400 screw spindles a year are needed for a hand-operated vacuum valve. The spindle turns and rises with its handwheel, and pushes or lifts the valve's stem through a swivel. Heights are from the upper face of the swivel's thrust bearing, valve shut.

- Bearing: 10 mm bore, 9 mm high, below the datum.
- Lifting washer: bronze, 14.1 mm bore, from 4.25 to 7.25 mm, in a 25 mm socket. It rises with the spindle.
- Fixed bronze nut: Tr14 x 2 right-hand, 12 mm bore, from 52.45 to 66.95 mm. It is run down over the spindle's upper end at assembly.
- Travel: 42 mm up.
- Handwheel: hub base at 79.95 mm, bore 10 mm and 21 mm deep. Two M5 set screws with 3.5 mm tips, 90° apart, press inward 9 mm above the hub's base.
- Worst case by hand: 5 N m at the wheel, with 5 kN pushing down or 2.7 kN lifting.
- It runs in grease, in air, and sees 150 °C bakes.

Two set screws must pass 5 N m to the spindle. Each tip bears at its edge, 1.75 mm off centre, with 5000 / (2 x 1.75) = 1430 N. That would mark soft stainless, so the spindle is turned from 17-4PH bar, already aged and needing no hardening afterwards.

The flats lie 4.2 mm from the axis and are 5.4 mm wide, enough for the whole tip, though its edge may still mark them. Taking only the 8.4 mm core inside them, 5 N m gives 43 MPa in torsion. The wheel seat is 9.97 mm across, so the 12 mm nut passes over it.

At the lower end, a 10 mm pilot centres the bearing. The 20 mm head is 4 mm thick, which leaves 0.25 mm of play under the washer, and a plain 14 mm journal turns inside the washer.

Above that, an 11 mm neck lets the threading tool run out. With the valve open, the nut's lower end stands over this neck, clear of the journal. The neck is the thinnest section under thrust: 5000 / 95 = 53 MPa.

The part in build123d (millimetres):

```python
"""Spindle."""

from math import radians, tan
from build123d import *

EDGE, BREAK = 0.5, 0.3  # chamfer or round on turned edges, and on those that stay crisp
RUN = 0.06  # play of running fits
CLAMP_GAP = 0.5  # under a screwed flange, so that it bears only on what it clamps
TOP_FLANGE_Z = 148
SEAT_Z = 47.5
TOP_FLANGE_T = 14.5
BONNET_Z = TOP_FLANGE_Z + TOP_FLANGE_T + CLAMP_GAP
BONNET_SPIGOT = 2
STROKE = 42
LIP_T = 0.5
LIP_GAP = 1.5
POPPET_T = 6.5
POPPET_H = POPPET_T + LIP_GAP + LIP_T
PLATE_TOP = BONNET_Z - BONNET_SPIGOT
STEM_Z = SEAT_Z + POPPET_H
SLEEVE_GAP = 1
SLEEVE_Z = STEM_Z + STROKE + SLEEVE_GAP
SLEEVE_L = PLATE_TOP + CLAMP_GAP - SLEEVE_Z
NUT_SPIGOT = 2
NUT_Z = SLEEVE_Z + SLEEVE_L - NUT_SPIGOT
STEM_L = NUT_Z - STROKE - STEM_Z
BEARING_BORE = 10
BEARING_H = 9
CLIP_T = 1.2
CLIP_LAND = 2
WASHER_T, END_PLAY = 3, 0.25
HEAD_D, HEAD_T, PILOT_L = 20, 4, 4
SOCKET_FLOOR = STEM_L - CLIP_LAND - CLIP_T - WASHER_T - END_PLAY - HEAD_T - BEARING_H
BEARING_Z = STEM_Z + SOCKET_FLOOR
SPINDLE_Z = BEARING_Z + BEARING_H
WHEEL_Z = 187
SET_SCREW_ANGLES = (0, -90)
WHEEL_BORE = 10
WHEEL_SEAT_L = 18
FLAT_R = 4.2
FLAT_L = 14
WHEEL_SEAT_D = WHEEL_BORE - RUN / 2
THREAD_D, LEAD, THREAD_ANGLE, THREAD_ROOT_W = 14, 2, 30, 0.7
THREAD_ROOT_D = 11.5
NUT_ROOT_D = 14.5
JOURNAL_L, RUN_OUT, RUN_OUT_D, LEAD_IN = 3.5, 5, 11, 1.4
THREAD_START, THREAD_END = HEAD_T + JOURNAL_L + RUN_OUT, WHEEL_Z - SPINDLE_Z
SPINDLE_TOP = THREAD_END + WHEEL_SEAT_L


def section(*corners):
    """Half section in the XZ plane through (r, z), or (r, z, fillet or chamfer, size) where the corner is broken."""
    with BuildSketch(Plane.XZ) as half:
        Polygon(*[corner[:2] for corner in corners], align=None)
        for r, z, finish, size in (corner for corner in corners if len(corner) == 4):
            finish(half.vertices().sort_by_distance((r, z))[0], size)
    return half.sketch


def thread_groove(root_d, crest_d, start, end):
    """The turns of a right-hand trapezoidal groove that crosses +X at start."""
    flank = abs(crest_d - root_d) / 2 * tan(radians(THREAD_ANGLE / 2))
    half = THREAD_ROOT_W / 2
    with BuildPart() as turn:
        with BuildLine():
            Helix(LEAD, LEAD, root_d / 2)
        sweep(section((root_d / 2, -half), (crest_d / 2, -half - flank), (crest_d / 2, half + flank), (root_d / 2, half)), is_frenet=True)
    return [Pos(0, 0, start + k * LEAD) * turn.part for k in range(-1, int((end - start) / LEAD) + 2)]


seat, journal = WHEEL_SEAT_D / 2, HEAD_T + JOURNAL_L
with BuildPart() as spindle:
    revolve(section((0, -PILOT_L), (BEARING_BORE / 2, -PILOT_L, chamfer, EDGE), (BEARING_BORE / 2, 0), (HEAD_D / 2, 0, chamfer, BREAK), (HEAD_D / 2, HEAD_T),
                    (THREAD_D / 2, HEAD_T), (THREAD_D / 2, journal), (RUN_OUT_D / 2, journal), (RUN_OUT_D / 2, THREAD_START), (THREAD_D / 2, THREAD_START),
                    (THREAD_D / 2, THREAD_END, chamfer, LEAD_IN), (seat, THREAD_END), (seat, SPINDLE_TOP, chamfer, EDGE), (0, SPINDLE_TOP)))
    for turn in thread_groove(THREAD_ROOT_D, NUT_ROOT_D, THREAD_START, THREAD_END):
        add(turn, mode=Mode.SUBTRACT)
    with Locations([Rot(0, 0, angle) * Pos(FLAT_R, 0, SPINDLE_TOP) for angle in SET_SCREW_ANGLES]):
        Box(WHEEL_BORE, WHEEL_BORE, FLAT_L, align=(Align.MIN, Align.CENTER, Align.MAX), mode=Mode.SUBTRACT)

result = spindle.part
```
